- Protects the servo that stands out of a robot's elbow. Datum: elbow axis along y; x toward the wrist, z up.
- The cast casing ends at y = 70. Round the axis its rim has a radius of 60; ahead it runs on past x = 110.
- Outside the casing the motor is 80 mm square, with its corners cut so that it fits a circle of 86 mm; from y = 99 it is a round encoder of 64 mm, which ends at y = 127. Its plugs reach x = 53 at y = 84 and x = 44 at y = 114.
- Two leads, 7 and 5 mm, come down to those plugs from above, between x = 30 and 50.
- Cast lugs stand ready at y = 82, on the front (z = 14), top (x = 62) and bottom (x = 52).
- Connectors hang above, down to z = 72.
- Learners lean on it; spatter and dust.
- Wanted: 300 a year.

The plugs make the motor longer toward the wrist than elsewhere, so the cover is lopsided: a half round of 56 mm radius behind and a squared front out to x = 76. Round the axis it stays inside the casing's rim; ahead, where the casing falls to about 55 mm above and below the axis, its edges stand out by up to 1.2 mm. It stays 16 mm under the connectors.

It starts at y = 70.5, leans in by 2 mm up to y = 106, then slopes to a smaller crown at y = 135. With a 2.6 mm wall that leaves about 5 mm behind the motor. Every side leans inward, so the ABS skin can be vacuum-formed in one draw. The outer creases are rounded by 7 mm.

A notch 25 mm wide in the upper side is open to the rim. The cover therefore slips over leads that are already plugged in. Left open round them, the notch would be a hole of 25 by 31.5 mm that lets spatter and dust in to the plugs. So a split rubber insert with bores of 7 and 5 mm, grooved for the 2.6 mm wall, sits on the leads and fills the notch as the cover slides on. It is 25 mm wide and 32.5 mm long: that spans the notch and the 0.5 mm to the casing, and leaves 0.5 mm to be squeezed. Its lips overlap the wall by only 2 mm, because the upper lug begins 3 mm beside the notch. Three M4 screws, one on each of front, top and bottom, go into the lugs. All three sit ahead of x = 50, so when someone leans on the back the cover can tip until its rim rests on the casing, 0.5 mm away.

CAD program (build123d, mm):

```python
"""Elbow cover."""

import functools
from collections import namedtuple
from build123d import *

COVER_T, COVER_R = 2.6, 8
CASING_NEAR = 70
CAP_R, CAP_FRONT, CAP_KNEE, CAP_TOP, CAP_CROWN = 56, 76, 106, 135, 44  # cover of the elbow motor
Holes = namedtuple("Holes", "way spots d depth tap head blind", defaults=(None, None, False))
PITCH = {3: 0.5, 4: 0.7, 5: 0.8, 6: 1, 8: 1.25, 10: 1.5, 12: 1.5, 16: 2}
CLEAR = {3: 3.4, 4: 4.5, 5: 5.5, 6: 6.6, 8: 9, 10: 11, 16: 18}
CUT = Mode.SUBTRACT


def along(way):
    """ "+X", "-Y" and so on, or three numbers, as a unit vector."""
    return Vector([(-1 if way[0] == "-" else 1) * (way[1] == axis) for axis in "XYZ"]) if isinstance(way, str) else Vector(way).normalized()


def facing(way, x=0, y=0, z=0):
    """A plane through a point; its x is the piece's x, or z if it looks along x."""
    normal = along(way)
    first = Vector(0, 0, 1) if abs(normal.X) > 0.9 else Vector(1, 0, 0)
    return Plane((x, y, z), x_dir=first - normal * first.dot(normal), z_dir=normal)


def clearance(way, spots, d, depth, head=None):
    return Holes(way, [Vector(s) for s in spots], CLEAR[d], depth, None, head)


def tap_drill_depth(holes):
    return holes.depth + 3 * PITCH[holes.d] if holes.tap == "blind" else holes.depth


def drill(*patterns):
    """Drilled, tapped and counterbored holes. A blind thread has its tap drill's run-on and point."""
    cutters = []
    for h in patterns:
        r, above = h.d / 2, 0.3
        side = [(r, above), (r, -h.depth - above * (h.tap != "blind" and not h.blind))]
        if h.head:
            side[:1] = [(h.head[0] / 2, above), (h.head[0] / 2, -h.head[1]), (r, -h.head[1])] if h.head[1] else [(h.head[0] / 2 + above, above), (r, r - h.head[0] / 2)]
        if h.tap == "blind":
            r = (h.d - PITCH[h.d]) / 2
            side += [(r, -h.depth), (r, -tap_drill_depth(h))]
        tip = side[-1][1] - r * (0.364 if h.tap == "blind" else 0.6 * (h.blind == "point"))
        cutter = Solid.revolve(Face(Wire.make_polygon([(0, 0, above), *((u, 0, v) for u, v in side), (0, 0, tip)])), 360, Axis.Z)
        cutters += [cutter.moved(facing(h.way, *spot).location) for spot in h.spots]
    add(cutters, mode=CUT)


def prism(outline, plane, low, high, radius=0, mode=Mode.ADD):
    with BuildSketch(plane.offset(low)) as section:
        Polygon(*outline, align=None)
        if radius:
            fillet(section.vertices(), radius)
    return extrude(section.sketch, amount=high - low, dir=plane.z_dir, mode=mode)


def rectangle(x0, x1, y0, y1):
    return [(x0, y0), (x1, y0), (x1, y1), (x0, y1)]


CAP_RIM = CASING_NEAR + 0.5
CAP_LEAN = 2 / (CAP_KNEE - CAP_RIM)


@functools.cache
def elbow_cover_skin(inset=0, rim=CAP_RIM):
    sections, side = [], lambda y: (y, CAP_R - inset - (y - CAP_RIM) * CAP_LEAN, CAP_FRONT - inset - (y - CAP_RIM) * CAP_LEAN)
    for y, r, front in (side(rim), side(CAP_KNEE - inset * 0.4), (CAP_TOP - inset, CAP_CROWN - inset * 0.7, 38 - inset * 0.35)):
        with BuildSketch(facing("+Y", y=y)) as outline:
            with BuildLine():
                ThreePointArc((0, r), (-r, 0), (0, -r))
                FilletPolyline((0, -r), (front, -r), (front, r), (0, r), radius=10 - inset)
            make_face()
        sections.append(outline.sketch.face().outer_wire())
    skin = Solid.make_loft(sections, ruled=True)
    return skin.fillet(COVER_R - 1 - inset, [e for e in skin.edges() if e.bounding_box().min.Y > rim + 1 and e.bounding_box().size.Y < 0.01])


def on_facet(plane, x, y, z):
    """The place of a cover screw: the point of a facet nearest to (x, y, z)."""
    point, normal = Vector(plane[0]), along(plane[1])
    return clearance(tuple(normal), [Vector(x, y, z) - normal * (Vector(x, y, z) - point).dot(normal)], 4, COVER_T)


ELBOW_COVER_HOLES = [on_facet(((CAP_FRONT, CAP_RIM, 0), (1, CAP_LEAN, 0)), CAP_FRONT, 82, 14), on_facet(((0, CAP_RIM, -CAP_R), (0, CAP_LEAN, -1)), 52, 82, -CAP_R),
                     on_facet(((0, CAP_RIM, CAP_R), (0, CAP_LEAN, 1)), 62, 82, CAP_R)]
ELBOW_COVER_NOTCH = rectangle(28, 53, CASING_NEAR - 10, CAP_KNEE - 4)

with BuildPart() as cover:
    add(elbow_cover_skin())
    add(elbow_cover_skin(COVER_T, CASING_NEAR - 3), mode=CUT)
    prism(ELBOW_COVER_NOTCH, Plane.XY, 40, CAP_R + 1, 5, CUT)  # for the motor's leads, and the split rubber insert that fills it round them
    drill(*ELBOW_COVER_HOLES)

result = cover.part
```
